- Passes a spring's force to the small ball of an overload valve in a hydraulic jack.
- Datum: the ball's centre when seated, distances toward the spring.
- Ball: 3 mm, on the edge of a 1.5 mm throat. It must stay centred and lifts 0.2 mm.
- Bore: 10.8 mm. Its straight wall ends at 0.4 mm, and a 140° drill point runs from there to the throat.
- Spring: 10 mm outside, 1.6 mm wire, from 3 mm to an adjusting screw at 16.4 mm.
- Force: 143 N when the valve opens at 81 MPa.
- Spilled oil must get past to the spring side.
- Always in oil. 1,500 a year.

The cup has to centre two things, the ball in front and the spring behind, and still let oil by. One turned piece of C45 does it. Oil surrounds it, so it has no coating.

In front, a 3 mm drill leaves a shallow hole with a 140° point. The ball beds in that cone and finds its own centre. The front face lies 0.7 mm behind the ball's centre, so it stays 0.3 mm clear of the end of the straight bore and the whole force goes to the ball.

The flange is 10 mm across, as wide as the spring, and leaves a 0.4 mm gap all round for the oil. It is 2.3 mm thick. Behind it a 6 mm spigot enters the spring, whose inside is 6.8 mm, and keeps it upright. The spigot ends at 8 mm, well short of the adjusting screw, and has a chamfer to find the coils.

CAD program (FreeCAD, mm):

```python
"""Ball cup. Drawn about its ball, which lies in the drilled point."""

from math import radians, sin, tan
import FreeCAD as App
import Part
from FreeCAD import Vector

CUP_BALL, CUP_D, CUP_RIM, CUP_SHOULDER, CUP_SPIGOT = 3, 10, 0.7, 3, (6, 8)
POINT = 140  # drill points. A ball seat is the edge of a throat in one, and is coined with its ball at assembly


def cone(d):
    """Length of a drill's point."""
    return d / 2 / tan(radians(POINT / 2))


CUP_DEPTH = CUP_BALL / 2 / sin(radians(POINT / 2))


def spun(*steps):
    """Half section through (diameter, z) points, revolved about z."""
    points = [Vector(d / 2, 0, z) for d, z in steps]
    section = Part.Face(Part.makePolygon(points + points[:1]))
    return section.revolve(Vector(0, 0, 0), Vector(0, 0, 1), 360)


spigot, top = CUP_SPIGOT
chamfer = 0.5
cup = spun(
    (0, CUP_DEPTH), (CUP_BALL, CUP_DEPTH - cone(CUP_BALL)), (CUP_BALL, CUP_RIM), (CUP_D, CUP_RIM), (CUP_D, CUP_SHOULDER),
    (spigot, CUP_SHOULDER), (spigot, top - chamfer), (spigot - 2 * chamfer, top), (0, top),
)

result = cup
Part.show(result)
```
